- In the cradle of a withdrawable circuit breaker, this part supports the inner ends of the left side's roller pins and keeps the breaker from rearing up.
- Datum: distances inward from the left side plate's inner face, y from the cradle's front edge, z from its underside.
- Rollers: 22 mm in diameter, 11.4 mm wide, starting 0.3 mm from the plate. Their 8 mm pins sit in the 3 mm plate at y = 10, 113, 226.5 and 267, z = 104.5.
- The breaker's runner rolls on top, at z = 115.5. The breaker's side passes 18 mm from the plate.
- A round keeper on the breaker reaches from 18 to 8 mm from the plate, with its top at z = 86.5. It stands at y = 231 when connected.
- Weight: 66 x 9.81 / 2 = 324 N a side, at times on one roller.
- Lift while racking in: up to 900 x 171 / 105 / 2 = 730 N on the keeper, ignoring the weight.
- 4,000 a year.

A pin held only in a 3 mm plate would hang free under its roller. This rail gives each pin a second hole, 15 mm from the first, so the roller runs between two supports.

Bright steel angle, 25 x 15 x 3 mm, already has the right section, so it is only sawn to 275 mm, reamed and zinc plated. The upright leg stands 12 mm off the side plate and leaves the 11.4 mm rollers 0.6 mm of play. It ends at z = 112, 3.5 mm under the runner.

The other leg lies at the bottom and reaches back to the plate. Its underside is the track for the keeper, 0.5 mm above it. The keeper presses right below the upright leg and, when connected, 4.5 mm from a roller pin, so the lift goes straight into stiff metal.

Three more holes take shouldered studs that hold the rail at its distance. All holes are reamed together with the side plate's, because the pressed pins need both in line; the two then stay a pair.

CAD program (build123d, mm):

```python
"""Left rail."""

import math
from build123d import *

CUT = Mode.SUBTRACT
HUB = (0, 0)
RAIL_Y, RAIL_Z, RAIL_W, RAIL_T = (1, 276), (87, 112), 15, 3
ROLLER_Z = 104.5
ROLLERS = [(y, ROLLER_Z) for y in (10, 113, 226.5, 267)]
RAIL_STUDS = [(y, 94.5) for y in (25.5, 49.5, 251)]


def outline(*corners, r=0, mode=Mode.ADD):
    """A polygon; a corner's third number, or else r, is its radius."""
    runs, clockwise = [], sum(a[0] * b[1] - a[1] * b[0] for a, b in zip(corners, corners[1:] + corners[:1])) < 0
    corners = corners[::-1] if clockwise else corners
    for before, corner, after in zip(corners[-1:] + corners[:-1], corners, corners[1:] + corners[:1]):
        at, radius = Vector(corner[:2]), corner[2] if len(corner) > 2 else r
        back, on = ((Vector(p[:2]) - at).normalized() for p in (before, after))
        half = math.acos(max(-1, back.dot(on))) / 2
        crown = at + (back + on).normalized() * (radius / math.sin(half) - radius) if radius else at
        runs.append((at + back * (radius / math.tan(half)), crown, at + on * (radius / math.tan(half))))
    edges = []
    for run, following in zip(runs, runs[1:] + runs[:1]):
        if (run[0] - run[2]).length > 1e-6:
            edges.append(Edge.make_three_point_arc(*run))
        if (run[2] - following[0]).length > 1e-6:
            edges.append(Edge.make_line(run[2], following[0]))
    face = Face(Wire(edges))
    add(face if face.normal_at().Z > 0 else -face, mode=mode)


def discs(d, *centres, mode=Mode.ADD):
    with Locations(*centres):
        Circle(d / 2, mode=mode)


def prism(axis, start, end, section, taper=0, mode=Mode.ADD):
    plane = {"x": Plane.YZ.offset(start), "y": Plane.XZ.offset(-start), "z": Plane.XY.offset(start)}[axis]
    with BuildPart(mode=Mode.PRIVATE) as tool:
        extrude(section.sketch, abs(end - start), dir=(0, 0, 1), taper=taper)
    solid = tool.part if (end > start) != (axis == "y") else tool.part.mirror(Plane.XY)
    add(solid.moved(plane.location), mode=mode)


def boss(axis, start, end, d, *centres, taper=0, mode=Mode.ADD):
    with BuildSketch() as section:
        discs(d, *(centres or [HUB]))
    prism(axis, start, end, section, taper, mode)


def drill(axis, start, end, d, *centres, taper=0):
    boss(axis, start, end, d, *centres, taper=taper, mode=CUT)


def make_rail():
    """Bright angle 25 x 15 x 3, DIN 59370."""
    low, high = RAIL_Z
    with BuildSketch() as section:
        outline((0, low), (-RAIL_W, low), (-RAIL_W, high), (RAIL_T - RAIL_W, high), (RAIL_T - RAIL_W, low + RAIL_T), (0, low + RAIL_T))
    with BuildPart() as part:
        prism("y", *RAIL_Y, section)
        drill("x", -RAIL_W, RAIL_T - RAIL_W, 8, *ROLLERS)
        drill("x", -RAIL_W, RAIL_T - RAIL_W, 7, *RAIL_STUDS)
    return part.part


piece = make_rail()

with BuildPart() as part:
    add(piece)
    mirror(about=Plane.YZ, mode=Mode.REPLACE)

result = part.part
```
